- The last segment of a robot's thumb. It presses on objects through a rubber cap and is curled by a link.
- Datum: its joint axis at (0, 0); x toward the tip, y toward the gripping side.
- Joint: a 2.48 mm steel axle through two link plates that pack to 4.1 mm across.
- Link: 1.5 mm thick, on a hardened 2 mm dowel 8 mm long at (−1.66, −6.18). The dowel turns in the link and must stay fast in this part.
- Cover of the segment before: ends in a radius of 3.7 mm about the joint, and has about 11 mm of room inside.
- Motion: 23° about the joint.
- Load: 15 N on the gripping side, 16.5 mm from the joint. The link's least lever is 5.4 mm, so it pushes with about 46 N.
- With the rubber it may reach 28 mm past the joint.
- 1,000 a year.

The dowel must stay pressed in plastic, which calls for a stiff grade: PBT with 30% glass, injection moulded. The pivot holes are drilled and reamed in line afterwards, 2.5 mm for the axle and 1.98 mm for the dowel's grip.

The root is a fork 8 mm wide, the dowel's length, with a 4.4 mm slot for the plates. Each lug is about 1.75 mm thick at the dowel, so 46 N on two of them gives 46 / (2 × 1.75 × 2) = 6.6 MPa of bearing pressure.

One side core forms the slot and runs on to 4 mm short of the rubber-covered tip, which cores out the thick body.

Behind the tip the body is hollowed to R4 about the joint and follows the neighbour's R3.7 with a 0.3 mm gap. The body itself ends 24.6 mm from the joint, and its whole surface is left for the rubber cap.

The model, in build123d:

```python
"""Thumb end segment."""

import cmath
import math
from bisect import bisect
from itertools import accumulate
from build123d import *

AXLE_BORE = 2.5
LUG_TIGHT = 1.98
DRAFT, CORE_DRAFT = 1.0, 0.6
PAD_SINK, PAD_PROUD = 0.75, 0.15
FORK_W = 8
FORK_SLOT = 4.4
TIP_LINK = 25.5
TIP_HEAD = cmath.rect(6.4, math.radians(-105))
TIP_ROWS = [(x, y0, y1, -w, w, n) for x, y0, y1, w, n in (
    (-3, -11.2, 5, 7.5, 3), (4, -9.8, 5.2, 7.4, 2.8), (12, -8.2, 5.8, 7, 2.6), (19, -6.4, 5.8, 6.4, 2.5))]
TIP_FORK_W = FORK_W


def xy(point):
    return point.real, point.imag


def belt(wheels):
    """The face inside a belt laid anticlockwise round circles (x, y, r); a negative r is a hollow, 0 a corner."""
    runs, edges = [], []
    for (x0, y0, r0), (x1, y1, r1) in zip(wheels, [*wheels[1:], wheels[0]]):
        a, b = complex(x0, y0), complex(x1, y1)
        slope = (r0 - r1) / abs(b - a)
        out = (b - a) / abs(b - a) * complex(slope, -math.sqrt(1 - slope ** 2))
        runs.append((a + r0 * out, b + r1 * out, out * 1j))
    for (start, end, way), (onward, _, _) in zip(runs, [*runs[1:], runs[0]]):
        edges.append(Edge.make_line(xy(start), xy(end)))
        if abs(onward - end) > 1e-6:
            edges.append(Edge.make_tangent_arc(xy(end), xy(way), xy(onward)))
    return Face(Wire(edges))


def rounded(corners):
    """The face inside an anticlockwise polygon whose corners (x, y, r) are filleted."""
    points, wheels = [complex(x, y) for x, y, _ in corners], []
    for before, here, after, (_, _, r) in zip([points[-1], *points], points, [*points[1:], points[0]], corners):
        way = (here - before) / abs(here - before)
        bend = cmath.phase((after - here) / way)
        r = math.copysign(r, bend)
        wheels.append((*xy(here + way * r * complex(-math.tan(bend / 2), 1)), r))
    return belt(wheels)


def oblong(x0, x1, y0, y1, r=0):
    return rounded([(x0, y0, r), (x1, y0, r), (x1, y1, r), (x0, y1, r)])


def peg(plane, at, d, start, end, draft=0.0):
    """A round boss or hole square to a plane, d across at start and widening by the draft toward end."""
    foot = Plane(plane.from_local_coords((*at, start)), z_dir=plane.z_dir * math.copysign(1, end - start))
    length = abs(end - start)
    if draft:
        return Solid.make_cone(d / 2, d / 2 + length * math.tan(math.radians(draft)), length, foot)
    return Solid.make_cylinder(d / 2, length, foot)


def drill(plane, places, d, start=-60, end=60, draft=0.0):
    """Cuts round holes in the piece that is being built."""
    add([peg(plane, at, d, start, end, draft) for at in places], mode=Mode.SUBTRACT)


def between(rows, stations):
    """Evenly spaced rows on curves through the given ones, which never overshoot."""
    steps = [math.dist(a[:5], b[:5]) for a, b in zip(rows, rows[1:])]
    rates = [[(v - u) / h for u, v in zip(a, b)] for a, b, h in zip(rows, rows[1:], steps)]
    slopes = [rates[0], *([2 * p * q / (p + q) if p * q > 0 else 0 for p, q in zip(a, b)] for a, b in zip(rates, rates[1:])), rates[-1]]
    run, out = [0, *accumulate(steps)], []
    for s in (run[-1] * i / (stations - 1) for i in range(stations)):
        k = min(bisect(run, s), len(steps)) - 1
        t, h = (s - run[k]) / steps[k], steps[k]
        out.append([(1 + 2 * t) * (1 - t) ** 2 * a + t * (1 - t) ** 2 * h * p + t * t * (3 - 2 * t) * b + t * t * (t - 1) * h * q
                    for a, b, p, q in zip(rows[k], rows[k + 1], slopes[k], slopes[k + 1])])
    return out


def arch(half, high, n, shares, lean=0.0):
    """Points (y, z) at shares of the way over half a superellipse, whose sides lean in by lean."""
    fine = [(math.cos(k * math.pi / 400), math.sin(k * math.pi / 400) ** (2 / n) if 0 < k < 400 else 0) for k in range(401)]
    fine = [complex((half - lean * rise) * math.copysign(abs(c) ** (2 / n), c), high * rise) for c, rise in fine]
    run = [0, *accumulate(abs(b - a) for a, b in zip(fine, fine[1:]))]
    spots = [(min(bisect(run, share * run[-1]), 400) - 1, share * run[-1]) for share in shares]
    return [xy(fine[i] + (fine[i + 1] - fine[i]) * (s - run[i]) / (run[i + 1] - run[i])) for i, s in spots]


def ring(points):
    return Wire([Edge.make_spline([Vector(p) for p in points], periodic=True, parameters=list(range(len(points) + 1)))])


def limb(rows, under=0.0, tip=None, ruled=False):
    """A smooth solid through rows, lying under their surface by so much, and domed as far as x = tip."""
    rows = [(x, y0 + under, y1 - under, z0 + under, z1 - under, n) for x, y0, y1, z0, z1, n in rows]
    if tip:
        x, y0, y1, z0, z1, n = rows[-1]
        y, z = (y0 + y1) / 2, (z0 + z1) / 2
        for f in (0.93, 0.8, 0.6, 0.38, 0.14):
            rows.append((x + (tip - under - x) * (1 - f ** 2.3) ** (1 / 2.3), y + (y0 - y) * f, y + (y1 - y) * f, z + (z0 - z) * f, z + (z1 - z) * f, n))
    sections = []
    for x, y0, y1, z0, z1, n in rows if ruled else between(rows, 26 if tip else 10):
        upper = arch((y1 - y0) / 2, (z1 - z0) / 2, n, [(k + 0.5) / 12 for k in range(12)])
        points = [(x, (y0 + y1) / 2 + side * y, (z0 + z1) / 2 + side * z) for side in (1, -1) for y, z in upper]
        sections.append(ring(points[15:] + points[:15]))
    return Solid.make_loft(sections, ruled)


def prism(face, reach=14, draft=DRAFT):
    """A face drawn out to both sides of a mould's parting, narrowing by the draft."""
    halves = [Solid.extrude_taper(f, f.normal_at() * reach, draft) for f in (face, -face)]
    return halves[0].fuse(halves[1])


def thumb_tip_body(under=0.0):
    return limb(TIP_ROWS, under, TIP_LINK - PAD_PROUD)


def thumb_tip_zone():
    return prism(belt([(-1.6, -14, 0), (30, -14, 0), (30, 9, 0), (2.8, 9, 0), (2.5, 3.3, 0), (0, 0, -4), (1, -4.1, 0), (-0.7, -8, 0)]))


def thumb_tip_core():
    w = FORK_SLOT / 2
    with BuildPart() as core:
        extrude(Plane.YZ.offset(3.4) * oblong(-8.3, 8, -w, w), -20, taper=-CORE_DRAFT)
        loft([Plane.YZ.offset(3) * oblong(-7.2, 2.6, 0.1 - w, w - 0.1, 1), Plane.YZ.offset(TIP_LINK - 4) * oblong(-2.8, 2.2, -1.8, 1.8, 1)])
    return core.part


def thumb_tip_blank():
    with BuildPart() as tip:
        add(thumb_tip_body(PAD_SINK))
        add(thumb_tip_zone(), mode=Mode.INTERSECT)
        add(prism(belt([(0, -0.2, 2.7), (*xy(TIP_HEAD), 2.1), (5, -6.5, 0), (5, 1.8, 0)]), TIP_FORK_W / 2))
    return tip.part


with BuildPart() as tip:
    add(thumb_tip_blank())
    add(thumb_tip_core(), mode=Mode.SUBTRACT)
    drill(Plane.XY, [(0, 0)], AXLE_BORE)
    drill(Plane.XY, [xy(TIP_HEAD)], LUG_TIGHT)

result = tip.part
```
